We need the last gear of a hoist's drive; it turns the chain wheel's shaft. Measure along the shaft from its shoulder.

The seat is 21.98 mm across and runs from the shoulder to a circlip at 28 mm. Two 6 x 6 keys lie in it, opposite each other, with their tops 13.5 mm from the axis. The driving pinion has 16 teeth, normal module 1.5, a left-hand helix of 15° and a profile shift of +0.3. Its teeth cover the first 19 mm, its axis is 62.89 mm away, and we want a ratio close to 4.06.

On the pinion's shaft a second gear, 76 mm across, turns between 19 and 33 mm. The chamber round our gear is 106 mm across.

Torque is 49 N m in normal lifting and 228 N m at the motor's peak. It runs in semi-fluid grease. Yearly need: 600.

The ratio gives 65 teeth, with a right-hand helix of 15° and a shift of -0.3, which keeps the centre distance at 62.89. The tips come to 103 mm, 1.5 mm clear of the chamber all round.

The toothed disc is 18 mm wide and starts at the shoulder, so it stops 1 mm short of the neighbouring gear. At peak the teeth carry 228 / 0.0505 = 4.5 kN, or 251 N per mm of width. That calls for 16MnCr5, turned, broached, hobbed and case hardened: hard flanks on a tough core.

The keys need more length than the teeth. A 38 mm hub carries the bore on to the circlip, 28 mm in all, and passes the other gear with about 6 mm to spare. At peak, one key would press with 20.7 kN / (2.5 x 25) = 331 MPa; two that share evenly see 166. The hub's keyways are 0.3 mm higher than the keys, so the bore alone centres the gear.

The model, in build123d:

```python
"""Output gear. The shaft's axis is z; its shoulder is at z = -43, and distances from the shoulder run toward -z."""

import math
from typing import NamedTuple
from build123d import *

LEAD_IN = 0.5


class Teeth(NamedTuple):
    """Helical involute teeth from z0 to z1; the module is the normal one, and a positive helix is right-handed."""
    module: float
    count: int
    helix: float
    shift: float
    z0: float
    z1: float

    @property
    def radius(self):
        return self.module * self.count / 2 / math.cos(math.radians(self.helix))

    @property
    def tip_d(self):
        return 2 * (self.radius + self.module * (1 + self.shift))

    def twist(self, z):
        return math.degrees((z - self.z0) * math.tan(math.radians(self.helix)) / self.radius)


class Keyway(NamedTuple):
    """For a parallel key to DIN 6885 from z0 to z1, on the +x side of a shaft."""
    shaft: float
    width: float
    z0: float
    z1: float
    run_out: float = 0  # an open way goes on so far past z0, and its key, square at that end, slides in after the hub
    angles: tuple = (0,)

    @property
    def floor(self):
        return self.shaft / 2 - (self.width + 1) / 2

    @property
    def roof(self):
        return self.floor + self.width + 0.3


def polar(radius, angle, centre=(0, 0)):
    return centre[0] + radius * math.cos(math.radians(angle)), centre[1] + radius * math.sin(math.radians(angle))


def stepped(z, rows, inside=False):
    """The outline (diameter, z) of a shaft or bore that starts at z: rows are (diameter, end), and each outer edge gets its lead-in."""
    way, points = -1 if inside else 1, []
    for k, (d, end) in enumerate(rows):
        drops = [way * (d - rows[n][0]) / 2 if 0 <= n < len(rows) else LEAD_IN for n in (k - 1, k + 1)]
        first, last = (min(LEAD_IN, drop) if drop > 0.1 else 0 for drop in drops)
        points += [(d - way * 2 * first, z), (d, z + first), (d, end - last), (d - way * 2 * last, end)]
        z = end
    return [p for k, p in enumerate(points) if k == 0 or math.dist(p, points[k - 1]) > 1e-6]


HELIX, SHIFT, BACKLASH = 15, 0.3, 0.06
OUTPUT_GEAR = Teeth(1.5, 65, HELIX, -SHIFT, -61, -43)
OUTPUT_HUB_END = -71
WHEEL_KEY = Keyway(22, 6, OUTPUT_HUB_END, OUTPUT_GEAR.z1, 8, (0, 180))
OUTPUT_PROFILE = stepped(OUTPUT_HUB_END, [(38, OUTPUT_GEAR.z0)])[:-2] + [(38, OUTPUT_GEAR.z0), (OUTPUT_GEAR.tip_d, OUTPUT_GEAR.z0), (OUTPUT_GEAR.tip_d, OUTPUT_GEAR.z1)]
OUTPUT_BORE = stepped(OUTPUT_HUB_END, [(WHEEL_KEY.shaft, OUTPUT_GEAR.z1)], inside=True)


def path(points, closed=False):
    """Lines through (u, v) or (u, v, corner radius)."""
    spots, edges, runs = [Vector(*p[:2]) for p in points], [], []
    for k, p in enumerate(points):
        if len(p) < 3 or not closed and k in (0, len(points) - 1):
            runs.append((spots[k], None, spots[k]))
            continue
        back, on = ((spots[n % len(spots)] - spots[k]).normalized() for n in (k - 1, k + 1))
        half = math.radians(back.get_angle(on)) / 2
        middle = spots[k] + (back + on).normalized() * (p[2] / math.sin(half) - p[2])
        runs.append((spots[k] + back * (p[2] / math.tan(half)), middle, spots[k] + on * (p[2] / math.tan(half))))
    for k, (start, middle, end) in enumerate(runs):
        if middle is not None:
            edges.append(Edge.make_three_point_arc(start, middle, end))
        if (closed or k < len(runs) - 1) and (runs[(k + 1) % len(runs)][0] - end).length > 1e-6:
            edges.append(Edge.make_line(end, runs[(k + 1) % len(runs)][0]))
    return edges


def outline(points, plane=Plane.XY):
    return plane * Face(Wire(path(points, closed=True)))


def level(z):
    return Plane.XY.offset(z)


def half_section(outside, inside=()):
    """A turned piece's half section, from outlines (diameter, z) that both run toward +z."""
    inside = list(inside) or [(0, outside[0][1]), (0, outside[-1][1])]
    if inside[-1][1] < outside[-1][1]:
        inside.append((0, outside[-1][1]))
    return outline([(p[0] / 2, *p[1:]) for p in [*outside, *inside[::-1]]], Plane.XZ)


def cut_hub_keyway(key):
    way = outline([(0, -key.width / 2), (key.roof, -key.width / 2), (key.roof, key.width / 2), (0, key.width / 2)])
    for a in key.angles:
        extrude(way.rotate(Axis.Z, a), 300, both=True, mode=Mode.SUBTRACT, clean=False)


def toothed(teeth):
    """The toothed part of a gear; a tooth stands on +x at z0."""
    r, slant = teeth.radius, math.cos(math.radians(teeth.helix))
    pressure = math.atan(math.tan(math.radians(20)) / slant)
    base, top = r * math.cos(pressure), teeth.tip_d / 2
    root = top - 2.25 * teeth.module
    thickness = teeth.module * (math.pi / 2 + 2 * teeth.shift * math.tan(math.radians(20))) / slant - BACKLASH

    def half(radius):
        a = math.acos(min(base / radius, 1))
        return math.degrees(thickness / (2 * r) + math.tan(pressure) - pressure - math.tan(a) + a)

    radii, step, edges = [max(base, root) + (top - max(base, root)) * k / 3 for k in range(4)], 360 / teeth.count, []
    for k in range(teeth.count):
        flanks = [[polar(q, k * step + side * half(q)) for q in radii] for side in (-1, 1)]
        feet = [polar(root, k * step + a) for a in (-half(root), half(root), step / 2, step - half(root))]
        edges += [Edge.make_spline(flanks[0]), Edge.make_three_point_arc(flanks[0][-1], polar(top, k * step), flanks[1][-1]),
                  Edge.make_spline(flanks[1][::-1]), Edge.make_three_point_arc(*feet[1:])]
        if root < base:
            edges += [Edge.make_line(feet[0], flanks[0][0]), Edge.make_line(flanks[1][0], feet[1])]
    return Solid.extrude_linear_with_rotation(level(teeth.z0) * Face(Wire(edges)), (0, 0, teeth.z0), (0, 0, teeth.z1 - teeth.z0), teeth.twist(teeth.z1))


profile = OUTPUT_PROFILE
bore = OUTPUT_BORE
teeth = OUTPUT_GEAR
key = WHEEL_KEY

with BuildPart() as gear:
    revolve(half_section([p for p in profile if p[0] < teeth.tip_d]), Axis.Z)
    add(toothed(teeth), clean=False)
    revolve(half_section(bore), Axis.Z, mode=Mode.SUBTRACT, clean=False)
    cut_hub_keyway(key)

result = gear.part
```
